A scroll pump stands on two rails above a sheet-steel deck, with four rubber mounts against shaking. The mounts and rails don't line up, so a part is needed between them.

Positions are from the centre of the mount pattern.

- Mounts: at x ±88, y ±58 mm. Each has an M6 stud standing 18 mm above the rubber, for a lock nut 6.9 mm high.
- Rails: 20 mm wide, centred on y ±80 mm, from x -82 to +100 mm.
- Rail bolts: M6 x 30, at x -56 and +80 mm on each rail. Rail, motor foot and washer take up 20.6 mm of their length.
- The deck is 15 mm below, so nothing underneath can be reached once the part is on.
- Weight carried: 190 N. One person must be able to unbolt the pump from above and lift it off.
- Dry room air; 500 a year, no special tools.

A flat plate is enough to carry the load 22 mm across from rails to mounts. With half the pump on each side, the bending is 95 N x 22 mm = 2,090 N·mm. Over 197 x 10 mm, at the mount holes, that is 0.6 MPa.

So the fixings set the thickness. The rail bolts need threads in the plate itself, as no one can hold a nut under it. At 10 mm thick it takes in 9.4 mm of bolt, about one and a half diameters, which is sound in aluminium. The mount studs set the upper limit: 18 mm less 10 leaves 8 mm for the 6.9 mm lock nut.

The plate is 210 x 184 mm, to hold rails and mounts. Four plain 6.6 mm holes take the mounts and four M6 threads the rails. 

It is laser cut from 5052-H32, drilled, tapped and powder coated. It weighs about 1 kg; steel would weigh three times that.

The model, in build123d:

```python
"""Sole plate."""

from build123d import *

CUT = Mode.SUBTRACT
CLEAR = {3: 3.4, 4: 4.5, 5: 5.5, 6: 6.6, 8: 9}
DECK = 152
PUMP_AT = (30, 330, 302)
MOUNT_H = 15
SOLE = (210, 184)
SOLE_T = 10
RAIL = (20, 15)
RAIL_SPAN = 160
RAIL_BOLT_X = (-86, 50)
CRADLE_T = 4
SOLE_Z = DECK + MOUNT_H
RAIL_TOP = SOLE_Z + SOLE_T + RAIL[1]


def corners(dx, dy, place=Pos()):
    return [place * Pos(i * dx / 2, j * dy / 2) for i in (-1, 1) for j in (-1, 1)]


SOLE_AT = Pos(-30, PUMP_AT[1], SOLE_Z)
MOUNTS = corners(176, 116)
RAIL_BOLTS = [Pos(x, PUMP_AT[1] + side * RAIL_SPAN / 2, RAIL_TOP + CRADLE_T) for x in RAIL_BOLT_X for side in (-1, 1)]


def rod(d, z0, z1, mode=Mode.ADD):
    with Locations((0, 0, (z0 + z1) / 2)):
        Cylinder(d / 2, abs(z1 - z0), mode=mode)


def bore(d, z0, z1):
    rod(d, z0, z1, CUT)


with BuildPart() as plate:
    with BuildSketch():
        RectangleRounded(*SOLE, 8)
    extrude(amount=SOLE_T)
    with Locations(MOUNTS):
        bore(CLEAR[6], 0, SOLE_T)
    with Locations(SOLE_AT.inverse()), Locations(RAIL_BOLTS):
        bore(6, -40, 0)

result = plate.part
```
